**Job:** carry a stepper motor and two belt idlers beside a belt-driven wheel, and let the fitter tension the belt.

The datum is the motor's axis, on its mounting face; x points away from the wheel.
- NEMA 23 motor, hung below, shaft up: pilot 38.1 mm, four M4 screws from below on a 47.14 mm square, reaching 5 mm past its flange. Mass 0.6 kg.
- Two idler posts on top, 14 mm across, each held by an M4 screw from below, at x = -51, y = ±26.
- Four pillars below with M4 threads in their tops, at x = -100 and -64, y = ±44.5.
- The motor must move at least 7 mm either way along x.
- The belt pulls the motor's shaft with 44 N toward the wheel, 29 mm above the datum.
- Indoors, dusty; ten a year.

One flat plate carries the motor and both idlers and slides on its pillars, so that the fitter tensions the belt in one movement.

Four slots, 4.5 mm wide with 15 mm between end centres, give 7.5 mm of travel each way. The plate is 142 x 106 mm, which leaves over 5 mm of metal outside the slots.

It is milled from 6061, so that bore, slots and holes come from one set-up and the shafts stay parallel. The motor's pilot drops into a 38.2 mm bore.

Threads set the thickness, not strength. The belt's moment is 44 × 29 = 1.3 N m. Across the 68 mm of metal beside the bore, 6 mm thick, that is only 3 MPa. But the motor's screws thread into the plate, and 6 mm takes all 5 mm of their reach. The idler posts get plain 4.5 mm holes, since their threads are in the posts. Anodising protects it.

CAD program (build123d, mm):

```python
"""Motor plate. The stepper's axis is the origin."""

import math
from build123d import *

CLEAR = {2: 2.4, 3: 3.4, 4: 4.5, 5: 5.5, 6: 6.6}
BELT_PITCH = 9.525
RIM_TEETH = 105
PULLEY_TEETH = 10
BELT_BACK = 1.3
RIM_PITCH_R, PULLEY_PITCH_R = (n * BELT_PITCH / (2 * math.pi) for n in (RIM_TEETH, PULLEY_TEETH))
MOTOR_X = 264
NEMA_SQUARE = 47.14
NEMA_PILOT = 38.1
NEMA_SEAT = NEMA_PILOT + 0.1
PLATE_X0, PLATE_X1, PLATE_W, PLATE_T, PLATE_CORNER = 149, 291, 106, 6, 2
PLATE_SLOTS, SLOT_TRAVEL = [(x, y) for x in (164, 200) for y in (-44.5, 44.5)], 15
IDLER_BEARING = (6, 19, 6)  # 626
IDLER_X, IDLER_Y = 213, PULLEY_PITCH_R + BELT_BACK + IDLER_BEARING[1] / 2
DOWN = (Align.CENTER, Align.CENTER, Align.MAX)
NEMA_SCREWS = [(x * NEMA_SQUARE / 2, y * NEMA_SQUARE / 2) for x in (-1, 1) for y in (-1, 1)]
IDLERS = [(IDLER_X, -IDLER_Y), (IDLER_X, IDLER_Y)]


def holes(places, d, depth, on=Plane.XY):
    """Holes that go from the plane against its normal."""
    with Locations(*[on.location * Pos(*p) for p in places]):
        Cylinder(d / 2, depth, align=DOWN, mode=Mode.SUBTRACT)


def top(z):
    return Plane.XY.offset(z)


face = top(PLATE_T)
with BuildPart() as plate:
    with BuildSketch():
        with Locations(((PLATE_X0 + PLATE_X1) / 2 - MOTOR_X, 0)):
            RectangleRounded(PLATE_X1 - PLATE_X0, PLATE_W, PLATE_CORNER)
        with Locations(*[(x - MOTOR_X, y) for x, y in PLATE_SLOTS]):
            SlotCenterToCenter(SLOT_TRAVEL, CLEAR[4], mode=Mode.SUBTRACT)
    extrude(amount=PLATE_T)
    holes([(0, 0)], NEMA_SEAT, PLATE_T, face)  # NEMA 23
    holes(NEMA_SCREWS, 4, PLATE_T, face)
    holes([(x - MOTOR_X, y) for x, y in IDLERS], CLEAR[4], PLATE_T, face)

result = plate.part
```
